Job: carry two round weights at the lower end of a balance arm on a welding positioner.

Take the weights' bolt centre as zero and measure up the bar. The weights are 96 mm across and 30 mm thick, one on each face, on an M16 × 100 bolt with a 15 mm nut. From 52 mm up, a 10 mm holding plate lies against one face and stays there for good; it laps the rear edge by about 25 mm and can be used up to 260 mm. The weights are 1.6 kg each, and the arm can turn them upside down. Quantity 60 a year; it lives among weld spatter and dust.

The load is about 32 N, so the sizes come from the joints. The bolt is 100 mm long; two weights take 60 and the nut 15, which leaves room for a bar 20 mm thick with 5 mm of thread to spare. I cut it from S235 plate by laser, since it is flat and welds well to the holding plate.

The bar is 62 mm wide and 282 long. Its foot is round about the 17.5 mm bolt hole and stays hidden behind the weights. The top ends 251 mm above the bolt, so the holding plate has a long edge to weld to.

Five notches, 24 mm deep and 37 mm apart, are cut into the front edge, away from the weld. They leave 38 × 20 mm of steel, far more than these weights need.

CAD program (build123d, mm):

```python
"""Notched bar."""

from build123d import *

CLEAR = {3: 3.4, 4: 4.5, 5: 5.5, 6: 6.6, 8: 9, 10: 11, 12: 13.5, 16: 17.5}
BAR_T = 20
BAR_W = 62
BAR_L = 282
NOTCHES, NOTCH_PITCH, NOTCH_DEPTH, NOTCH_MOUTH, NOTCH_FIRST = 5, 37, 24, 22, 62

with BuildPart() as bar:
    with BuildSketch():
        Circle(BAR_W / 2)
        Rectangle(BAR_W, BAR_L - BAR_W / 2, align=(Align.CENTER, Align.MIN))
        Circle(CLEAR[16] / 2, mode=Mode.SUBTRACT)
        with Locations(*((-BAR_W / 2, NOTCH_FIRST + k * NOTCH_PITCH) for k in range(NOTCHES))):
            Polygon((0, 0), (NOTCH_DEPTH, NOTCH_MOUTH / 3), (NOTCH_DEPTH, NOTCH_MOUTH), (0, NOTCH_MOUTH), align=None, mode=Mode.SUBTRACT)
    extrude(amount=BAR_T)

result = bar.part
```
